We need a former that holds one coil of a linear motor and insulates it from its steel tooth. Datum: middle of the tooth where it meets the yoke, z up, x along the motor.

- Tooth: 6.5 in x, 30 in y, though stacks run up to 30.25. 22.8 mm of its height is free below the yoke. The next tooth is 16 mm away.
- Coil: six layers of 37 turns, wire 0.566 over the enamel, then one lap of 0.13 mm tape.
- Two terminal pins, 1.2 in diameter and 5 long, point along +y at x ±3.5, z -20.3. The coil's ends are wound on them.
- A circuit board goes over the pins, and its inner face must stop at y 23.5.

The winding runs at 130 °C and the pins are soldered. The unit is then potted, and tested at 3 kV once the resin has cured. 6,000 a year.

Heat, soldering and 3 kV point to PPS with 40 % glass, which also flows into thin walls. At 6,000 a year it earns a small mould with slides.

The space between teeth sets the sizes. The barrel is 8.5 x 32.4, with walls of 0.8 to 0.9 mm. Six layers add 3.4 mm a side, so flanges just covering the taped coil come to 15.55 mm and leave 0.45 to the next one. Between the flanges there are at least 21 mm for 37 × 0.566 = 20.9 mm of wire. Round the upper flange's edge the wire is only 0.13 + 0.8 = 0.93 mm from the yoke, so the 3 kV must wait for the resin.

The bore is tightest at mid-height, 6.7 x 30.6, and opens 0.5° towards both ends, because two slides meet there.

On the lower flange, two posts hold the pins in holes 0.05 mm undersize and 2.2 deep. A ledge between and under them runs on to y 23.5 and stops the board. The posts end 0.8 mm earlier, which leaves room for the wire wound on the pins.

CAD program (FreeCAD, mm):

```python
"""Tooth insulator. A bobbin with two flanges: one lies against the yoke at z = 0, the other carries the pins' posts and a ledge that stops the board."""

import math
import FreeCAD as App
import Part
from FreeCAD import Vector

TOOTH_W = 6.5
TOOTH_H = 24
LAMINATIONS = 60
LAMINATION_T = 0.5
CORE_W = LAMINATIONS * LAMINATION_T
STACK_ROOM = CORE_W + 0.6  # the stack is built to within half a lamination
CASE_FLOOR = 1.2
SLEEVE_T, SLEEVE_H, SLEEVE_PLAY, SLEEVE_R, DRAFT = 0.8, TOOTH_H - CASE_FLOOR, 0.1, 0.3, 0.5
BARREL_W, BARREL_L, BARREL_R, SLEEVE_ROOT_R = 8.5, 32.4, SLEEVE_R + SLEEVE_T, 0.25
COATED_WIRE_D = 0.566
LAYERS = 6
WRAP_T = 0.13
COIL_BUILD = LAYERS * COATED_WIRE_D  # with no layer nested; the wrapped coils then still stand 0.45 apart
COIL_W, COIL_L, COIL_R = BARREL_W + 2 * COIL_BUILD, BARREL_L + 2 * COIL_BUILD, BARREL_R + COIL_BUILD
FLANGE_W, FLANGE_L, FLANGE_R = COIL_W + 2 * WRAP_T, COIL_L + 2 * WRAP_T, COIL_R + WRAP_T
BOARD_T = 1.2
BOARD_Y = 24.7
POST_W, POST_H, POST_Y = 3, 4, 22.7  # each coil's ends are wound on two pins, between their posts and the board
PIN_X = 3.5
PIN_H = 2.5
PIN_D = 1.2
PIN_DEPTH = 2.2
PIN_GRIP = 0.05


def rounded(length, width, radius, z):
    """The outline of a rounded rectangle, centred on the z axis at height z."""
    x, y = length / 2, width / 2
    cx, cy = x - radius, y - radius
    up = Vector(0, 0, 1)
    return Part.Wire([
        Part.makeLine(Vector(-cx, -y, z), Vector(cx, -y, z)),
        Part.makeCircle(radius, Vector(cx, -cy, z), up, 270, 360),
        Part.makeLine(Vector(x, -cy, z), Vector(x, cy, z)),
        Part.makeCircle(radius, Vector(cx, cy, z), up, 0, 90),
        Part.makeLine(Vector(cx, y, z), Vector(-cx, y, z)),
        Part.makeCircle(radius, Vector(-cx, cy, z), up, 90, 180),
        Part.makeLine(Vector(-x, cy, z), Vector(-x, -cy, z)),
        Part.makeCircle(radius, Vector(-cx, -cy, z), up, 180, 270),
    ])


def tapered(length, width, radius, z0, z1):
    """Two sections of a rounded box that widens by the draft from z0 to z1."""
    grow = abs(z1 - z0) * math.tan(math.radians(DRAFT))
    return [rounded(length + 2 * more, width + 2 * more, radius + more, z) for z, more in ((z0, 0), (z1, grow))]


SLEEVE_BORE = (TOOTH_W + 2 * SLEEVE_PLAY, STACK_ROOM, SLEEVE_R)

middle = -SLEEVE_H / 2
edge, half = FLANGE_W / 2, SLEEVE_H / 2 - SLEEVE_T
waist = half - edge * math.tan(math.radians(DRAFT))

insulator = Part.Face(rounded(FLANGE_W, FLANGE_L, FLANGE_R, -SLEEVE_H)).extrude(Vector(0, 0, SLEEVE_H))

# room for the coil
corners = [(0, -waist), (edge, -half), (edge, half), (0, waist), (-edge, half), (-edge, -half), (0, -waist)]
room = Part.Face(Part.makePolygon([Vector(x, -FLANGE_L, middle + z) for x, z in corners]))
insulator = insulator.cut(room.extrude(Vector(0, 2 * FLANGE_L, 0)))

barrel = Part.Face(rounded(BARREL_W, BARREL_L, BARREL_R, -SLEEVE_H)).extrude(Vector(0, 0, SLEEVE_H))
insulator = insulator.fuse(barrel).removeSplitter()

# the barrel's roots on both flanges
roots = []
for e in insulator.Edges:
    c = e.CenterOfMass
    if waist / 2 < abs(c.z - middle) < half and abs(c.x) < BARREL_W / 2 + 0.1 and abs(c.y) < BARREL_L / 2 + 0.1:
        roots.append(e)
insulator = insulator.makeFillet(SLEEVE_ROOT_R, roots)

ledge_w = 2 * PIN_X + POST_W
ledge = Part.makeBox(ledge_w, BOARD_Y - BOARD_T - BARREL_L / 2, SLEEVE_T, Vector(-ledge_w / 2, BARREL_L / 2, -SLEEVE_H))
posts = [
    Part.makeBox(POST_W, POST_Y - FLANGE_L / 2, POST_H, Vector(x - POST_W / 2, FLANGE_L / 2, -SLEEVE_H))
    for x in (-PIN_X, PIN_X)
]
insulator = insulator.fuse(ledge).removeSplitter()
insulator = insulator.fuse(posts).removeSplitter()

for x in (-PIN_X, PIN_X):
    hole = Part.makeCylinder((PIN_D - PIN_GRIP) / 2, PIN_DEPTH, Vector(x, POST_Y, PIN_H - SLEEVE_H), Vector(0, -1, 0))
    insulator = insulator.cut(hole)
for z in (0, -SLEEVE_H):
    insulator = insulator.cut(Part.makeLoft(tapered(*SLEEVE_BORE, middle, z), True))

result = insulator
Part.show(result)
```
